At the end of a sampler's arm, a block has to hold two guide rods and the end of a drive shaft, and stop the slider. x runs out along the arm, y across, z up from the shaft.

- Arm plate: top at z −4, ends at x 307; 3.4 mm holes at (x, y) 302, 0 and 302, 15.5, with screws from below.
- At (y, z): guide rods, 6 mm, at 22, 3 and −14, 10.5, ending at x 303; shaft at 8.5, 0, its shoulder at x 297, with a 3 x 7 x 3 bearing beyond it.
- Slider: stops at x 294 on a push-in buffer 3 high, for a 3 mm hole, at 23, 11. A stalled drive presses with 23 N.
- Belt idler: 14.6 across, centre x 293, y −12.5, top z 4.1. A new belt, 1.4 thick, must pass over it flat.
- Cover: inside y −20.5 to 28.5, z 16, x 307.

Acid vapour, 400 a year.

Weight at the arm's end costs most, and the loads are small, so I mill the block from rigid PVC; it comes to about 9 g. Acetal weighs the same, but strong acids such as nitric and hydrochloric attack it, as vapour too, and in time its threads and seats would crack. Rigid PVC stands both acids.

It is 9.5 long, from x 297 to 306.5, and 0.5 short of the cover at end and top. Outline, rod seats, bearing seat and buffer hole are all cut from the inner side in one set-up, which keeps the seats true to each other. The rod seats are 6.5 deep for 6 of rod, so the rods don't bottom. The bearing sits in a 3 deep seat and is trapped by the shaft's shoulder.

Beside the idler the underside steps up to z 6, which is 1.9 over its rim and lets the belt through.

The slider's 23 N acts 15 above the plate and tips the block over its outer edge, 4.5 from the screws: 345 / 4.5 = 77 N on two M3 threads, tapped 7.5 deep. Rigid PVC holds that. The screws are locked by a coating that has dried on them before they go in, as liquid anaerobic thread-locker can crack PVC.

CAD program (CadQuery, mm):

```python
"""Tip block, of rigid PVC, as acid vapour attacks acetal. The solid's x counts from its inner face, which lies at x 297 on the arm; y and z are the arm's own."""

import cadquery as cq

LONG_TAP = 7.5
BEARING_D = 7
BEARING_W = 3
BEARING_SEAT = BEARING_D - 0.01
ARM_TOP = 17
ARM_TIP = 308
ARM_T = 1
SPINE_TOP = -4
SPINE_END = ARM_TIP - ARM_T
TIP_X = 297
NOSE_NEAR = -20
NOSE_FAR = 28
NOSE_STEP = (-4.5, 4.5)
NOSE_TOP = ARM_TOP - ARM_T
TIP_L = SPINE_END - TIP_X - 0.5
TIP_STEP_H = 6
GUIDE_D = 6
GUIDES = [(22, 3), (-14, 10.5)]
GUIDE_TO = 303
TIP_SCREWS, TIP_SEAT, TIP_WAY, BUFFER_HOLE = [(302, 0), (302, 15.5)], GUIDE_TO - TIP_X + 0.5, 5.5, 3
Y_BUFFER_AT = (23, 11)
MODULE, PINION_TEETH = 0.5, 24
PINION_R = MODULE * PINION_TEETH / 2
ROD_D = 6
RACK_V = ROD_D / 2 - MODULE
PINION_V = RACK_V + PINION_R
LEAD = 0.4


def tap(d, depth):
    """Blind tapped hole: the thread, and the core hole that runs on under it."""
    pitch = {3: 0.5, 4: 0.7, 5: 0.8, 8: 1.25}[d]
    core = d - pitch
    end = depth + 2 * pitch
    return (
        cq.Workplane("XZ")
        .polyline([(0, 0), (d / 2, 0), (d / 2, depth), (core / 2, depth), (core / 2, end), (0, end + 0.3 * core)])
        .close()
        .revolve(360, (0, 0), (0, 1))
    )


# Its step leaves room to slip a new belt over the idler.
top = NOSE_TOP - 0.5
step = (NOSE_STEP[0], TIP_STEP_H)
tip = (
    cq.Workplane("YZ")
    .polyline([(NOSE_NEAR, step[1]), step, (step[0], SPINE_TOP), (NOSE_FAR, SPINE_TOP), (NOSE_FAR, top), (NOSE_NEAR, top)])
    .close()
    .extrude(TIP_L)
)
tip = tip.edges("|X").edges(">Z").fillet(1.5)
tip = tip.edges(cq.selectors.NearestToPointSelector((TIP_L / 2, *step))).fillet(3)

# Bores that take a fit, with a lead-in chamfer
inner = cq.Workplane("YZ")
tip = tip.cut(inner.pushPoints(GUIDES).circle(GUIDE_D / 2).extrude(TIP_SEAT))
tip = tip.cut(inner.center(PINION_V, 0).circle(BEARING_SEAT / 2).extrude(BEARING_W))  # 683 bearing, trapped by the shaft's shoulder
tip = tip.faces("<X").edges("%CIRCLE").filter(lambda e: e.IsClosed()).chamfer(LEAD)

tip = tip.cut(cq.Workplane("YZ").center(PINION_V, 0).circle(TIP_WAY / 2).extrude(TIP_L))
tip = tip.cut(cq.Workplane("YZ").center(*Y_BUFFER_AT).circle(BUFFER_HOLE / 2).extrude(TIP_L))
for x, v in TIP_SCREWS:
    tip = tip.cut(tap(3, LONG_TAP).translate((x - TIP_X, v, SPINE_TOP)))

result = tip
```
